A router's cables end in a closed box made from a length of steel tube, 150 x 250 mm outside with a 5 mm wall and 10 mm outer corners, and this frame gives the tube's open end a seat for a removable connector panel. From the tube's middle, the panel has 5.5 mm holes at x = ±65.5 and z = 0 and ±100, is 4 mm thick and lies on a 2 mm rubber gasket; the sockets behind it need an opening of at least 110 x 205 mm. The box hangs beside a wet trough and must keep spray out, and 120 frames are needed a year.

The tube's 5 mm wall is too thin for M5 threads in its end, so the frame adds a rim for them and for the gasket. It is laser-cut from 5 mm S235 and welded to the tube.

Its outside is 145 x 245 mm, so it ends at the middle of the tube's wall and leaves a 2.5 mm step for the weld. The window is 117 x 217 mm, which passes the sockets and leaves a rim of 14 mm. The six threads lie in the middle of the rim's long sides, 7 mm from either edge. There a screw that comes out behind the frame still passes the inside of the tube's wall by 2 mm. The gasket gets an unbroken band inside and outside the screws. But the threads open into the box, and neither band stops water that creeps under a screw's head, through the panel's 5.5 mm hole and along the thread. The 5 mm plate is too thin for blind M5 threads, so the six screws go in with thread sealant, which fills the thread and closes that way. It is put on fresh each time the panel has been off.

The part in CadQuery (millimetres):

```python
"""Panel frame."""

import cadquery as cq

TERMINAL_TUBE = (150, 250, 5)
PANEL_FRAME_T = 5
PANEL_RIM = 14
PANEL_SCREWS = [(x, z) for x in (-65.5, 65.5) for z in (-100, 0, 100)]
PANEL_SCREW_D = 5

PANEL_FRAME_HOLES = (
    cq.Workplane("XZ")
    .pushPoints(PANEL_SCREWS)
    .circle(PANEL_SCREW_D / 2)
    .extrude(-PANEL_FRAME_T)
)  # they open into the box, so the screws go in with thread sealant


def terminal_plate(y0, y1, window=False):
    """A plate that reaches to the middle of the tube's wall."""
    width, height, wall = TERMINAL_TUBE
    plate = (
        cq.Workplane("XZ", origin=(0, y0, 0))
        .rect(width - wall, height - wall)
        .extrude(y0 - y1)
        .edges("|Y")
        .fillet(1.5 * wall)
    )
    if window:
        opening = (
            cq.Workplane("XZ", origin=(0, y0, 0))
            .rect(width - wall - 2 * PANEL_RIM, height - wall - 2 * PANEL_RIM)
            .extrude(y0 - y1)
            .edges("|Y")
            .fillet(wall)
        )
        plate = plate.cut(opening)
    return plate


frame = terminal_plate(0, PANEL_FRAME_T, window=True).cut(PANEL_FRAME_HOLES)

result = frame
```
